Between a humanoid robot's pelvis and torso, a round column hides the waist drive, and this is its front half. Heights are from the point where the waist bends. The column turns with a metal yoke, 108 mm across, whose top is at -30 mm and has M3 threads 46 mm to each side and 14 mm ahead of the centre. Below it, the pelvis cover's 120 mm neck ends at -94.5 mm and doesn't turn with it. A stretch sleeve hangs from the torso; its hem lies at -48 mm and is about 147 mm wide inside, reaching 62 mm ahead. The back half meets this one in the plane through the centre and sends 2.9 mm tapping screws forward, 52.5 mm to each side at -83 mm. It only carries the sleeve's pull and knocks. 1,000 a year.

I mould it in PC-ABS and paint it, with the tool opening straight forward. The wall is a half ring, 120 mm outside to run flush with the pelvis neck and 114 mm inside, which clears the yoke by 3 mm all round. Its lower edge is at -94 mm, 0.5 mm above the neck at the seam, and rises forward with the draft, so the gap never closes as the waist turns.

An oval flange, 3.8 mm high at the seam, stands out at the sleeve's hem and gives it a firm edge to be fixed to. Its faces taper away from the seam to leave the tool.

Two lugs lie on the yoke, held by the M3 screws. Their holes are slots that open toward the back, so the core can form them without a slide. Two posts take the tapping screws in tapered holes, 2.4 mm at the mouth. The sides have four shallow grooves that also run out along the pull.

The model, in build123d:

```python
"""Waist front."""

import math
from build123d import *

def pair(*points):
    """The points, and their mirror images across the second axis."""
    return [*points, *[(-p[0], *p[1:]) for p in points[::-1] if p[0]]]


WAIST = 160  # the point where the waist bends (z = 0 here) above the hips
CLEAR = {2: 2.4, 2.5: 2.9, 3: 3.4, 4: 4.5, 5: 5.5, 6: 6.6}  # ISO 273
TAPPING_HOLE, TAPPING_LAND = 2.3, 3  # for a 2.9 mm tapping screw, and the floor of the well that its head bears on
DRAFT = math.tan(math.radians(1))
RIB_DRAFT = 0.6 * DRAFT
YOKE_TOP = -30
WALL = 2.4  # not this part's wall, which is 3: half of this keeps the posts and lugs under its outside
SEAM = 0.25  # a shell on studs stands back from its seam by this
SLEEVE_THICK, SLEEVE_Z = 1.5, (-48, 72)
SLEEVE_ROWS = [(-58, 75, -64, 66, 2.6, 2.4, 0), (-12, 74, -63, 64, 2.6, 2.4, 0), (12, 76, -60, 58, 2.6, 2.4, 0),
               (30, 83.2, -62.2, 58.3, 2.5, 2.4, 0), (44, 91.2, -70.7, 62.8, 2.5, 2.5, 0), (58, 98.2, -79.2, 67.3, 2.5, 2.5, 0),
               (72, 104.6, -85.6, 71.7, 2.5, 2.5, 0), (86, 110, -91, 75.8, 2.5, 2.5, 0)]
PELVIS_NECK = 65.5
COLUMN_JOINT = pair((52.5, -83))
TOP, SIDE, FRONT = Plane.XY, Plane.YZ, Plane.XZ
ADD, CUT, KEEP = Mode.ADD, Mode.SUBTRACT, Mode.INTERSECT


def polar(radius, *angles):
    return [(radius * math.cos(math.radians(a)), radius * math.sin(math.radians(a))) for a in angles]


def outline(*corners):
    """A polygon (u, v, radius) with rounded corners."""
    points = [Vector(c[0], c[1]) for c in corners]
    spans = []
    for k, corner in enumerate(corners):
        here, radius = points[k], corner[2] if len(corner) > 2 else 0
        back, on = (points[k - 1] - here).normalized(), (points[(k + 1) % len(points)] - here).normalized()
        half = math.radians(back.get_angle(on)) / 2
        leg = radius / math.tan(half)
        crown = here + (back + on).normalized() * (radius / math.sin(half) - radius) if radius else None
        spans.append((here + back * leg, crown, here + on * leg))
    edges = []
    for k, (start, crown, end) in enumerate(spans):
        if (start - spans[k - 1][2]).length > 1e-6:
            edges.append(Edge.make_line(spans[k - 1][2], start))
        if crown is not None:
            edges.append(Edge.make_three_point_arc(start, crown, end))
    return Face(Wire(edges))


def belt(*wheels):
    """The outline that runs anticlockwise round circles (u, v, radius), as a belt does. A negative radius is a hollow."""
    runs = []
    for a, b in zip(wheels, [*wheels[1:], wheels[0]]):
        turn = math.atan2(b[1] - a[1], b[0] - a[0]) - math.acos((a[2] - b[2]) / math.dist(a[:2], b[:2]))
        normal = Vector(math.cos(turn), math.sin(turn))
        runs.append((Vector(*a[:2]) + normal * a[2], Vector(*b[:2]) + normal * b[2]))
    edges = []
    for before, run in zip([runs[-1], *runs], runs):
        if (before[1] - run[0]).length > 1e-6:
            edges.append(Edge.make_tangent_arc(before[1], before[1] - before[0], run[0]))
        edges.append(Edge.make_line(*run))
    return Face(Wire(edges))


def disc(d, u=0, v=0):
    return Face(Wire.make_circle(d / 2, Plane((u, v, 0))))


def rect(u0, u1, v0, v1, radius=0):
    return outline((u0, v0, radius), (u1, v0, radius), (u1, v1, radius), (u0, v1, radius))


def slot(a, b, width):
    return belt((*a, width / 2), (*b, width / 2))


def prisms(plane, sketches, start, end):
    """Sketches drawn out from start to end along x, y or z, or along the normal of any other plane."""
    way = -1 if plane is FRONT else 1
    sketches = sketches if isinstance(sketches, list) else [sketches]
    return [Solid.extrude(plane.offset(way * start) * s, plane.z_dir * way * (end - start)) for s in sketches]


def pad(plane, sketches, start, end, mode=ADD):
    add(prisms(plane, sketches, start, end), mode=mode)


def pocket(plane, sketches, start, end):
    pad(plane, sketches, start, end, CUT)


def spun(profile):
    """The solid of a half section (radius, z) about z."""
    return Solid.revolve(FRONT * outline(*profile), 360, Axis.Z)


def smooth(rows, count=240):
    """Many rows on curves that pass through the given ones and never overshoot them."""
    steps = [math.hypot(b[0] - a[0], max(abs(v - u) for u, v in zip(a[1:4], b[1:4]))) for a, b in zip(rows, rows[1:])]
    rates = [[(v - u) / h for u, v in zip(a, b)] for a, b, h in zip(rows, rows[1:], steps)]
    bends = [[2 * p * q / (p + q) if p * q > 0 else 0 for p, q in zip(a, b)] for a, b in zip(rates, rates[1:])]
    slopes, dense = [rates[0], *bends, rates[-1]], []
    for i in range(count + 1):
        run, k = i * sum(steps) / count, 0
        while k < len(steps) - 1 and run > steps[k]:
            run, k = run - steps[k], k + 1
        t, h = run / steps[k], steps[k]
        dense.append([(1 + 2 * t) * (1 - t) ** 2 * a + t * (1 - t) ** 2 * h * p + t * t * (3 - 2 * t) * b + t * t * (t - 1) * h * q
                      for a, b, p, q in zip(rows[k], rows[k + 1], slopes[k], slopes[k + 1])])
    return dense


def ring_through(points):
    return Wire([Edge.make_spline(points, periodic=True, parameters=list(range(len(points) + 1)))])


def section(z, half, front, back, full_front, full_back, widest, lean=0.0, draft=(0, 0), count=28, relief=Vector):
    """lean: the slope at which it rises toward the back. relief moves each of its points."""
    points = []
    for c, s in polar(1, *[(k + count / 8) * 360 / count for k in range(count)]):
        full, depth = (full_back, back - widest) if s > 0 else (full_front, widest - front)
        reach = (abs(c) ** full + abs(s) ** full) ** (-1 / full)
        x, y = half * c * reach, depth * s * reach
        x, y = x * (1 - draft[0] * abs(y) / half), widest + y * (1 - draft[1] * abs(x) / depth)
        points.append(relief(x, y, z + lean * y))
    return ring_through(points)


def body(rows, wall=0.0, shut=(False, False), at=TOP, count=16, draft=(0, 0), relief=Vector, around=28):
    """The smooth solid through rows. With a wall: the room inside, which runs out past an end that isn't shut. draft: of its sides, and of its front and back."""
    dense = smooth(rows)
    low, high = dense[0][0] + wall * shut[0], dense[-1][0] - wall * shut[1]
    inside = [r for r in dense if low - 1e-6 <= r[0] <= high + 1e-6] if wall > 0 else dense
    wires = []
    for k in range(count + 1):
        row = list(inside[round(k * (len(inside) - 1) / count)])
        if wall:
            near = [(r, math.copysign(math.sqrt(wall ** 2 - (r[0] - row[0]) ** 2), wall)) for r in dense if abs(r[0] - row[0]) < abs(wall)]
            least, most = (min, max) if wall > 0 else (max, min)
            row[1:4] = least(r[1] - w for r, w in near), most(r[2] + w for r, w in near), least(r[3] - w for r, w in near)
        if wall > 0 and k in (0, count):  # a shut end stands back by the wall; an open one runs out
            row[0] = (low - (not shut[0]), high + (not shut[1]))[k > 0]
        wires.append(at * section(*row, draft=draft, count=around, relief=relief))
    return Solid.make_loft(wires)


COLUMN_SCREWS = pair((46, -14))
FAR = 400  # well outside any piece


def frustum(plane, low, start, high, end):
    way = -1 if plane is FRONT else 1
    return Solid.make_loft([(plane.offset(way * level) * s).outer_wire() for s, level in ((low, start), (high, end))], ruled=True)


def half(plane, way, start=SEAM):
    """Keeps what lies on one side of a seam."""
    pad(plane, rect(-FAR, FAR, -FAR, FAR), way * start, way * FAR, KEEP)


def screw_wells(points, reach):
    """In a back shell: a well at each point (x, z), down to the floor at the seam that a tapping screw's head bears on."""
    walled = lambda x, z: (x + math.copysign(2, x), z) if x else (x, z - 2)  # each is tied to the wall beside it
    add([tapered(FRONT, lambda by: slot(p, walled(*p), 9 + 2 * by), 0, 80, RIB_DRAFT) & reach for p in points])
    add(well_bores(points), mode=CUT)
    pocket(FRONT, [disc(CLEAR[3] - 0.2, *p) for p in points], 0, TAPPING_LAND)


def well_bores(points):
    return [frustum(FRONT, disc(6, *p), TAPPING_LAND, disc(6 + 160 * RIB_DRAFT, *p), 83) for p in points]


def screw_posts(points, reach):
    """In the front shell that those screws draw to it."""
    add([frustum(FRONT, disc(5.8, *p), 0, disc(5.8 + 160 * RIB_DRAFT, *p), -80) & reach for p in points])
    add([frustum(FRONT, disc(TAPPING_HOLE + 0.1, *p), 0, disc(TAPPING_HOLE - 0.15, *p), -12) for p in points], mode=CUT)


def tapered(plane, shape, start, end, lean=DRAFT):
    """A sketch drawn out from start to end; shape(by) gives it grown by the draft on its way."""
    return frustum(plane, shape(0), start, shape(lean * abs(end - start)), end)


def roof(level, way, lean=DRAFT, seam=FRONT):
    """All that lies above (way 1) or below a level at the seam's plane, from which it leans away to both sides by the draft."""
    return prisms(SIDE if seam is FRONT else FRONT, outline((0, level), *pair((150, level - way * 150 * lean), (150, level + way * 160))), -150, 150)[0]


COLUMN_LOW, COLUMN_TOP = PELVIS_NECK + 0.5 - WAIST, YOKE_TOP + 3


def column_skin(way):
    """A ring with ribbed sides, and the flange that holds the sleeve's hem."""
    hem, ribbed = SLEEVE_Z[0], prisms(FRONT, [rect(side * 51, side * 70, -90, 0) for side in (-1, 1)], -FAR, FAR)
    flange = prisms(SIDE, rect(-80, 80, hem, hem + 3.8), -90, 90)[0] - roof(hem, -1, RIB_DRAFT) - roof(hem + 3.8, 1, RIB_DRAFT)
    with BuildPart() as part:
        add(body([(z, 60, -60, 60, 2, 2, 0) for z in (COLUMN_LOW - 1, COLUMN_TOP + 1)], count=4))
        add(body(SLEEVE_ROWS, SLEEVE_THICK + 0.1) & flange)
        for z in (-69, -65.5, -62, -58.5):
            groove = spun([(58.8, z + 0.3), (61, z - 0.2), (61, z + 1.8), (58.8, z + 1.3)])
            add([groove & side for side in ribbed], mode=CUT)
        add([roof(COLUMN_TOP + 1, 1), roof(COLUMN_LOW, -1)] + well_bores(COLUMN_JOINT) * (way > 0), mode=CUT)
    return part.part


way = -1

within = prisms(TOP, disc(120 - WALL), COLUMN_LOW, COLUMN_TOP + 0.4)[0]
with BuildPart() as part:
    add(column_skin(way))
    pocket(TOP, disc(114), -FAR, 0)
    half(FRONT, way, 0)
    for side in (-1, 1):
        add(tapered(FRONT, lambda by: rect(side * (30 - by), side * (49 + by), -69 - by, -57 + by, 2 + by), way * 56, way * 20), mode=CUT)
    if way > 0:
        screw_wells(COLUMN_JOINT, within)
    else:
        screw_posts(COLUMN_JOINT, within)
        for x, y in COLUMN_SCREWS:  # forked lugs on the yoke
            side = math.copysign(1, x)
            lug = lambda by: rect(x - side * (5 + by), side * 62, YOKE_TOP + 0.2 - by, COLUMN_TOP - 0.08 + by)
            add(tapered(FRONT, lug, y + 5, -50, RIB_DRAFT) & within)
            pocket(TOP, slot((x, y), (x, 0), CLEAR[3]), YOKE_TOP - 1, COLUMN_TOP + 1)

result = part.part
```
